Each driven wheel of a small indoor truck rides on a sprung arm that also carries its gearbox. Design the arm. The datum is the wheel axle; distances run aft and up.

- Pivot: a 32 mm steel sleeve, 200 aft, level with the axle.
- Gearbox on one face, bearing housing on the other. Both centre on 50 mm pilots, 3 and 4 mm long, and share four M5 screws on a 70 mm circle.
- Spring seat: 80 aft, its underside 21 up, held by one M5 screw. The spring pushes down with 700 N, rising to 980 at the top of the travel.
- Travel: 10 mm up and down at the wheel. A rubber stop above the axle has its face 92 up. Another, 20 mm wide, 15 high and 90 aft, has its face 27 down.
- The pivot's bracket has a floor 24 below the pivot, reaching 42 to either side.
- The gearbox's round body is 60 across. The truck's floor runs under it, 42 below the axle.
- The tyre carries up to 900 N and pushes up to 600 N fore and aft, 62 mm outboard of the arm's middle.
- 120 a year.

Gearbox and bearing housing mount on two parallel faces, so a flat plate does the job: 10 mm S235, laser-cut, with the pilot bore finished by boring. The two pilots enter that bore from opposite sides and take 7 of the 10 mm.

The beam is 42 high. At full droop its lower edge is 21 + 42 x sin 2.85° = 23 below the pivot, just clear of the bracket's floor at 24. The gearbox then hangs 42 - 10 - 30 = 2 above the truck's floor. The rubber stop alone wouldn't keep these gaps. With the wheel hanging free the spring still pushes with 700 - 280 = 420 N, which puts 420 x 120 / 110 = 458 N on the stop. Common 55 Shore rubber would give about 4 mm, but the gearbox would strike the floor after 2 x 110 / 200 = 1.1, and the arm would land on the bracket after little more than 2. So the plate has a foot, 20 wide and 105 to 125 aft, that reaches 37 below the axle. It lands beside the rubber stop on the truck's floor, which carries that stop too: 27 + 15 = 42 down. The foot's front corner is 95 from the pivot and lands when the wheel has dropped 10.6, since 37 + 95 x 10.6 / 200 = 42. The travel of 10 stays free, and the rubber gives by less than 0.5. The gearbox is then still 42 - 10.6 - 30 = 1.4 above the floor, and the beam's edge 21 + 42 x 10.6 / 200 = 23.2 below the pivot, clear of the bracket. The spring puts up to 420 x 120 / 95 = 531 N on the foot, which is little for 10 mm steel.

The offset wheel twists the beam with 900 x 0.062 = 56 N m, or 47 MPa, and its push bends it across the 10 mm with 600 x 0.062 = 37 N m, or 53 MPa.

Round the axle the plate swells to 45 radius, which leaves 7 mm of steel on both sides of the screw holes. A 30 wide horn rises to 81.5 and meets the upper stop after 10 mm of travel. The spring seat's M5 thread goes 13 deep into the top edge, and a 32.3 hole takes the sleeve for welding.

The part in CadQuery (millimetres):

```python
"""Swing arm, drawn lying flat: the axle is the origin, x runs aft, y up and z across the truck.

AXLE_Z and HORN's second value are heights above the ground.
"""

import math
import cadquery as cq

SIDES = (-1, 1)
PLATE = 10
PITCH = {3: 0.5, 4: 0.7, 5: 0.8, 6: 1, 8: 1.25, 10: 1.5, 12: 1.75}
CLEAR = {3: 3.4, 4: 4.5, 5: 5.5, 6: 6.6, 8: 9, 10: 11, 12: 13.5}
WHEEL_D = 150
AXLE_Z = WHEEL_D / 2
ARM_L = 200
ARM_HUB_R = 45
ARM_END_R = 22
ARM_HALF = 21
HORN = (15, 156.5)
PILOT_D = 50
BOLT_CIRCLE = 70
FLANGE_BOLTS = [(i * BOLT_CIRCLE / 8**0.5, j * BOLT_CIRCLE / 8**0.5) for i in SIDES for j in SIDES]
BOSS_D = 32
SPRING_X = -80
DROOP_FOOT = (115, 20, 37)  # its middle aft of the axle, its width, its reach below the axle; it lands on the truck's floor


def tap_blind(start, d, depth):
    """A blind thread down from start, with the core hole two pitches deeper."""
    pitch = PITCH[d]
    mouth = cq.Workplane("XZ", origin=start)
    thread = mouth.circle(d / 2).extrude(depth)
    core = mouth.circle(round(d - pitch, 1) / 2).extrude(depth + 2 * pitch)
    return thread.union(core)


beam = cq.Workplane("XY").box(ARM_L, 2 * ARM_HALF, PLATE, centered=(False, True, False))
horn = cq.Workplane("XY").box(2 * HORN[0], HORN[1] - AXLE_Z, PLATE, centered=(True, False, False))
end = cq.Workplane("XY").center(ARM_L, 0).circle(ARM_END_R).extrude(PLATE)
foot = (
    cq.Workplane("XY")
    .center(DROOP_FOOT[0], -DROOP_FOOT[2] / 2)
    .rect(DROOP_FOOT[1], DROOP_FOOT[2])
    .extrude(PLATE)
)

arm = cq.Workplane("XY").circle(ARM_HUB_R).extrude(PLATE).union(beam).union(horn).union(end).union(foot)
arm = (
    arm.edges("|Z")
    .filter(lambda e: abs(math.hypot(e.Center().x, e.Center().y) - ARM_HUB_R) < 0.01)
    .fillet(10)
)
arm = (
    arm.edges("|Z")
    .filter(lambda e: abs(e.Center().y + ARM_HALF) < 0.01 and abs(e.Center().x - DROOP_FOOT[0]) < DROOP_FOOT[1])
    .fillet(3)  # where the foot leaves the beam
)
arm = (
    arm.faces(">Z")
    .workplane(origin=(0, 0, PLATE))
    .pushPoints([(ARM_L, 0)])
    .hole(BOSS_D + 0.3)
    .pushPoints([(0, 0)])
    .hole(PILOT_D)
    .pushPoints(FLANGE_BOLTS)
    .hole(CLEAR[5])
)
arm = arm.cut(tap_blind((-SPRING_X, ARM_HALF, PLATE / 2), 5, 13))

result = arm
```
